- Caps each end of a stator tooth, so that a coil can be wound over the steel edge. Datum: stack face z = 0; u runs outward from the motor axis along the tooth.
- Tooth: 6.5 mm wide, slot from u = 22.7 to 34.5; a 2.5 mm hole at u = 36. Slot paper 0.25 mm thick lines the slots and stands 2.75 mm past the stack face.
- Coil: 66 turns of 0.63 mm wire under winding tension, laid by a needle that runs in the 1.8 mm between neighbouring coils. Its head grows to z = 5.6 at the inside and 8.2 at the outside. Slot wedges need the space inward of u = 24.5.
- Coil ends, at the motor's rear end only: two 1 mm pins at u = 36, 3.5 mm either side of the tooth's middle, standing up from z = 3, glued in before winding.
- Circuit board, at the same end: rests at z = 9.5.
- Room: outside the 42 mm rotor, inside radius 38.6; teeth every 30°.
- Winding near 145 °C, 330 V. 240,000 a year, one shape for both ends.

Wire pulled over a punched edge would lose its enamel, so the cap is a saddle 3.5 mm high with 0.75 mm rounded edges. It is 6.4 mm wide, just inside the tooth, so the slot paper lies flat past it.

It is moulded in flame-retardant PBT-GF30, which stays stiff at winding heat. The mould parts at the stack face, and everything above draws one way, the cheeks with 1° of draft.

An inner cheek 6 mm high and an outer one 6.5 mm high hold the turns. A step on the saddle keeps them outward of u = 24.5. Two round posts carry the pins in holes 1.1 mm wide and 3.5 mm deep. Beside them the outer cheek rises in three short pieces to 9.5 mm, past the coil head, to bear the board. The gaps between the pieces let each wire through to its pin.

A tapered peg 2 mm long locates the cap in the stack.

The winding needle sets the inner cheek's width: at 10 mm, neighbouring cheeks would stand 1.6 mm apart at the foot, less than the 1.8 mm between the coils. The cheek is therefore 9.6 mm wide, which leaves 2.0 mm and still covers the tooth's tip.

The model, in CadQuery:

```python
"""Tooth insulator. Caps one end of a tooth that lies along +x. At the rear, its posts hold the coil's two pins."""

import cadquery as cq

TOOTH_W = 6.5
TIP_U = 22.7
SLOT_U = 34.5
WEDGE_U = 24.5
SADDLE_H, SADDLE_R, POST_V, POST_D, POST_H, PEG_D = 3.5, 0.75, 3.5, 3, 6.5, 2.4
PIN_D = 1
PIN_DEPTH = 3.5
PIN_PLAY = 0.1
BOARD_H = 9.5
POST_U = SLOT_U + POST_D / 2


half, inner, outer = TOOTH_W / 2 - 0.05, TIP_U - 0.05, SLOT_U + 0.05
insulator = (
    cq.Workplane("XY", origin=(inner - 0.5, 0, 0))
    .box(outer - inner + 1, 2 * half, SADDLE_H, centered=(False, True, False))
    .edges("|X and >Z")
    .fillet(SADDLE_R)
)

# inner cheek, narrow enough to let the winding needle pass between neighbours
inner_cheek = (
    cq.Workplane("XY", origin=(inner - 0.55, 0, 0))
    .placeSketch(cq.Sketch().rect(1.1, 9.6).vertices().fillet(0.3))
    .extrude(POST_H - 0.5, taper=1)
)

# a step on the saddle keeps the turns out of the wedges' room
step_l = WEDGE_U - inner + 0.4
step = (
    cq.Workplane("XY", origin=(WEDGE_U - step_l / 2, 0, SADDLE_H))
    .rect(step_l, 2 * (half - SADDLE_R) - 0.1)
    .extrude(POST_H - 0.5 - SADDLE_H, taper=1)
)

# outer cheek, and the posts for the pins
outer_cheek = (
    cq.Workplane("XY", origin=(outer + 0.8, 0, 0))
    .placeSketch(cq.Sketch().rect(1.6, 15).vertices().fillet(0.4))
    .extrude(POST_H, taper=1)
)
insulator = insulator.union(inner_cheek).union(step).union(outer_cheek)
for v in (-POST_V, POST_V):
    insulator = insulator.union(
        cq.Workplane(obj=cq.Solid.makeCone(POST_D / 2 - 0.05, POST_D / 2 - 0.15, POST_H, cq.Vector(POST_U, v, 0)))
    )

# the outer cheek rises past the end winding and bears the board, with a gate at each post
board_rests = (
    cq.Workplane("XY", origin=(outer + 0.8, 0, POST_H))
    .placeSketch(
        cq.Sketch()
        .rect(1.3, 4)
        .push([(0, -6.2), (0, 6.2)])
        .rect(1.3, 2.2)
        .reset()
        .vertices()
        .fillet(0.3)
    )
    .extrude(BOARD_H - POST_H, taper=1)
)
middle_post = cq.Solid.makeCone(POST_D / 2 - 0.05, POST_D / 2 - 0.1, SADDLE_H, cq.Vector(POST_U, 0, 0))
peg = cq.Solid.makeCone(PEG_D / 2 - 0.05, PEG_D / 2, 2, cq.Vector(POST_U, 0, -2))

insulator = (
    insulator.union(board_rests)
    .union(cq.Workplane(obj=middle_post))
    .union(cq.Workplane(obj=peg))
    .cut(
        cq.Workplane("XY", origin=(POST_U, 0, POST_H))
        .pushPoints([(0, -POST_V), (0, POST_V)])
        .circle((PIN_D + PIN_PLAY) / 2)
        .extrude(-PIN_DEPTH)
    )
)

result = insulator
```
